A rail bed stands on foot plates, 360 x 120 mm, that are levelled by jack screws and then anchored. I need what goes between the screws and the concrete. Take the foot plate's centre as datum, x along its 360 mm side.

- Two M16 jack screws press down at x = ±150, y = -28, with up to 4 kN each.
- Two anchors with round shims, 46 mm across, stand on the floor at x = ±150, y = +28. The shims must bear on the concrete itself.
- At the floor's highest spot the foot plate is 4 mm above the concrete.
- On one side a cable trough begins at x = 200.

Keep the pressure on the concrete below 15 MPa. The part must not wander while the bed is being levelled. The floor is damp at times and gets slag dust. We use 460 a year.

A bare M16 tip, chamfered to about 13.5 mm, would press on the concrete with 4,000 / 143 = 28 MPa. A 4 mm steel pad fills the lowest gap and spreads the load at about 45° to a 21.5 mm circle: 4,000 / 363 = 11 MPa.

One pad serves both screws. It has the foot plate's outline, 360 x 120 mm, so it stays 20 mm clear of the trough. Two 47 mm holes pass round the anchors' shims with 0.5 mm to spare all round. The shims therefore stand on the concrete and also keep the pad in place.

S235 flat bar is sawn to length, drilled and painted. No face needs machining, because the jack screws take up the bar's tolerance. At the floor's highest spot they can't, as the foot plate lies on the pad there, and a bar 0.3 mm too thick lifts it by 0.3 mm. Level the bed from that foot plate, and make its shims as thick as its painted pad.

The model, in CadQuery:

```python
"""Jack pad. Lies on the floor under the jack screws, round the anchors' shims."""

import cadquery as cq

SOLE = (360, 120, 16)
SOLE_GAP = 4
ANCHOR_X = 150
ANCHOR_Y = 28
SHIM_D = 46

pad = (
    cq.Workplane("XY")
    .rect(*SOLE[:2])
    .pushPoints([(-ANCHOR_X, ANCHOR_Y), (ANCHOR_X, ANCHOR_Y)])
    .circle((SHIM_D + 1) / 2)
    .extrude(SOLE_GAP)
)

result = pad
```
